A carriage plate has a round window at each corner, through which a guide roller can be changed. In use each window must be shut against swarf and coolant, and opened quickly with a hand tool.

From the window's centre, on the plate's flat front face:
- Window: 56 mm in diameter.
- Two M5 threads, 11 mm deep, lie 7 mm inboard, one 34 mm above and one 34 mm below.
- Free flat face: 52 mm inboard, where a roller block may stand, 44 mm outboard, and 48 mm toward the plate's upper or lower edge.

One shape should serve all four corners. There is no load but splashes and an occasional knock. 80 are needed a year.

Nothing loads this part, so a flat sheet is enough. 2 mm DC01 lies flat under two screws and shrugs off a knock; black paint keeps the coolant off.

It is an 82 mm square with 10 mm corners, centred on the two threads rather than on the window. Measured from the window it reaches 48 mm inboard, 4 mm short of the roller block, and 34 mm outboard. The smallest lap over the window's edge is 6 mm, on the outboard side; above and below it is 13 mm.

The two 5.5 mm holes sit on the centre line, 68 mm apart. The shape is therefore symmetrical both ways, and the same piece fits left, right, top and bottom. It comes off the laser finished except for paint.

The model, in FreeCAD:

```python
"""Roller cover."""

import FreeCAD as App
import Part
from FreeCAD import Vector

X = Vector(1, 0, 0)
BOTH = (-1, 1)
CLEAR = {4: 4.5, 5: 5.5, 6: 6.6, 8: 9, 10: 11, 12: 13.5, 16: 17.5, 24: 26}
COVER_W = 82
COVER_SHEET = 2
COVER_SCREW = 34


def drill(shape, d, spots, face, depth):
    """Holes that go in at the spots; face is the way that the surface looks."""
    return shape.cut([Part.makeCylinder(d / 2, depth, spot, -face) for spot in spots])


cover = Part.makeBox(COVER_SHEET, COVER_W, COVER_W, Vector(0, -COVER_W / 2, -COVER_W / 2))
corners = [e for e in cover.Edges if abs(e.Length - COVER_SHEET) < 1e-6]
cover = cover.makeFillet(10, corners)
cover = drill(cover, CLEAR[5], [Vector(0, 0, i * COVER_SCREW) for i in BOTH], -X, COVER_SHEET)

result = cover
Part.show(result)
```
